- Spacer between the body of a high-pressure valve and its stator. It also houses the shaft's front bearing and a lip seal, and the user holds the pod by it.
- Stations from the rear face, which sits on the body; the stator sits at 12.5. Angles seen from the front, 90° up.
- Shaft head: 13.96 across, to 8. Rotor seal: 14 across, 8 to 12.
- Bearing ring: 19.08 outside before pressing, 0.1 to 4.1. Lip seal: for a 19 bore, 4.2 to 7.2; it mustn't creep forwards.
- Three M4 screws pass through at radius 13 (30°, 150°, 270°) and carry 1,010 N.
- Body and stator each have 2.5 mm locating holes, 4 deep, at radius 14 (0° and 170°).
- A hand nut with a 35.6 bore must slip over.
- Solvent that leaks at the rotor seal must run out downwards.
- 3,000 a year.

The ring is turned from 6061 aluminium, with its bore and rear face in one chucking, so that the bearing sits square to the body. Outside it is 35.2 mm, which lets the nut pass with 0.2 mm all round.

The 19 mm bore is 7.2 mm deep and ends at a step down to 16 mm. The step holds the lip seal from the front and still leaves 1 mm round the rotor seal.

Two reamed holes take four locating pins, one pressed into each end of each hole. Since they stand at 0° and 170°, not opposite each other, ring and stator fit one way only. The screws pass through 4.3 mm holes.

In the front face, two channels 14 mm wide and 1 mm deep point down to the left and right, so a leak leaves before it can build up pressure against the lip seal. The ring is black anodised, with the fits masked.

The model, in CadQuery:

```python
"""Stator ring."""

from math import cos, radians, sin
import cadquery as cq

PRESS = 0.02
M4_CLEAR = 4.3
RING_D = 35.2
RING_L = 12.5
RING_NECK_D = 34
RING_NECK_L = 2
RING_BORE, RING_BORE_L, RING_MOUTH = 19, 7.2, 16
WEEP_W, WEEP_H, WEEP_ANGLES = 14, 1, (220, 320)
SCREW_R = 13
SCREW_ANGLES = (30, 150, 270)
DOWEL = (2.5, 8)
DOWEL_R = 14
DOWEL_ANGLES = (0, 170)


def polar(r, angle):
    return r * cos(radians(angle)), r * sin(radians(angle))


def ring_of(r, angles):
    return [polar(r, a) for a in angles]


def turned(*points):
    """A solid of revolution about z from its (radius, z) outline."""
    return cq.Workplane("XZ").polyline(points).close().revolve(360, (0, 0), (0, 1))


RING_OUTLINE = [(RING_D / 2 - 0.3, 0), (RING_D / 2, 0.3), (RING_D / 2, RING_L - RING_NECK_L), (RING_NECK_D / 2, RING_L - RING_NECK_L), (RING_NECK_D / 2, RING_L)]
RING_INSIDE = [(RING_BORE / 2 + 0.4, 0), (RING_BORE / 2, 0.7), (RING_BORE / 2, RING_BORE_L), (RING_MOUTH / 2, RING_BORE_L), (RING_MOUTH / 2, RING_L)]

ring = turned(*RING_OUTLINE, *RING_INSIDE[::-1])

weep = (  # a leak runs out here
    cq.Workplane("XY", origin=(0, 0, RING_L - WEEP_H))
    .box(RING_D, WEEP_W, WEEP_H, centered=(False, True, False))
)
for angle in WEEP_ANGLES:
    ring = ring.cut(weep.rotate((0, 0, 0), (0, 0, 1), angle))

result = (
    ring.copyWorkplane(cq.Workplane("XY", origin=(0, 0, RING_L)))
    .pushPoints(ring_of(SCREW_R, SCREW_ANGLES))
    .hole(M4_CLEAR)
    .pushPoints(ring_of(DOWEL_R, DOWEL_ANGLES))
    .hole(DOWEL[0] - PRESS)
)
```
